The camera gimbal of a small drone hangs on six soft dampers, three on each side. This part links one side's dampers to the gimbal's roll motor housing. 200 a year; a left and a right are needed.

Datum: the roll axis (x = 0) and the camera's pitch axis (y = 0), y aft. The part lies flat with its underside 3 mm below the roll axis.

- Dampers at (66.5, -3), (66.5, 35) and (32, 65.5). They are bought, 11.5 mm across, and snap into a 5 mm eye in a 3 mm plate.
- The housing has M2 threads at (21.8, 61) and (21.8, 67.5), in a flat ear. Its round body beside the ear has a 16 mm radius and a small fillet at the foot.
- The camera and its yoke sweep a 47 mm radius about the roll axis, everywhere ahead of y = 52.

The gimbal weighs 0.27 kg. Allow 5 g in landing. Outdoors, dry.

The dampers ask for a flat 3 mm plate, so I laser-cut it from 7075 and anodise it. The outline is symmetrical through its thickness; turned over, the same piece serves the other side.

A 5 mm bar runs straight aft through the two outer dampers to a bend at y = 48, then inward to the third. Its inner edge lies at x = 64, and 61 at the eyes, well outside the camera's 47 mm. Each eye is 10.5 mm across round its 5 mm hole, which keeps at least the bar's full section beside the damper.

At 5 g one side carries 6.6 N. Even if the foremost damper took all of it, the bar near the third would bend with 6.6 x 77 = 510 N mm. On a 5 x 3 mm section that is 68 MPa, far below what 7075 bears.

The pad at the inner end starts at x = 18.2, clear of the housing's body and fillet, and has two 2.4 mm holes.

The model, in build123d:

```python
"""Floating arm. Here y = 0 lies 187 mm aft of the camera's pitch axis, and z = 0 is the underside, 3 mm below the roll axis."""

import math
from build123d import *

CLEAR = {2: 2.4, 2.5: 2.9, 3: 3.4}
HOUSING_D = 32
HOUSING_SCREW_X, HOUSING_SCREW_Y = 21.8, (-126, -119.5)
DAMPERS, FRAME_KNEE = [(66.5, -190), (66.5, -152), (32, -121.5)], (66.5, -139)
FRAME_T = 3
FRAME_BAR = 5
EYE_D = 10.5
EYE_HOLE = 5
CUT = Mode.SUBTRACT


def damper_frame(path, pad, bolts, bolt_d):
    """A flat bar through the dampers' eyes, ending in a pad with its screw holes."""
    with BuildSketch() as sketch:
        for a, b in zip(path, path[1:]):
            with Locations(Location(((a[0] + b[0]) / 2, (a[1] + b[1]) / 2), math.degrees(math.atan2(b[1] - a[1], b[0] - a[0])))):
                SlotCenterToCenter(math.dist(a, b), FRAME_BAR)
        Polygon(*pad, align=None)
        with Locations(*DAMPERS):
            Circle(EYE_D / 2)
            Circle(EYE_HOLE / 2, mode=CUT)
        with Locations(*bolts):
            Circle(bolt_d / 2, mode=CUT)
    with BuildPart() as part:
        extrude(sketch.sketch, FRAME_T)
    return part.part


FLOAT_BOLTS = [(HOUSING_SCREW_X, y) for y in HOUSING_SCREW_Y]
FRAME_PATH = [*DAMPERS[:2], FRAME_KNEE, DAMPERS[2]]

pad = [(HOUSING_D / 2 + 2.2, -115.5), (HOUSING_D / 2 + 2.2, -130), (24, -130), (33, -125.5), (31, -117)]

result = damper_frame(FRAME_PATH, pad, FLOAT_BOLTS, CLEAR[2])
```
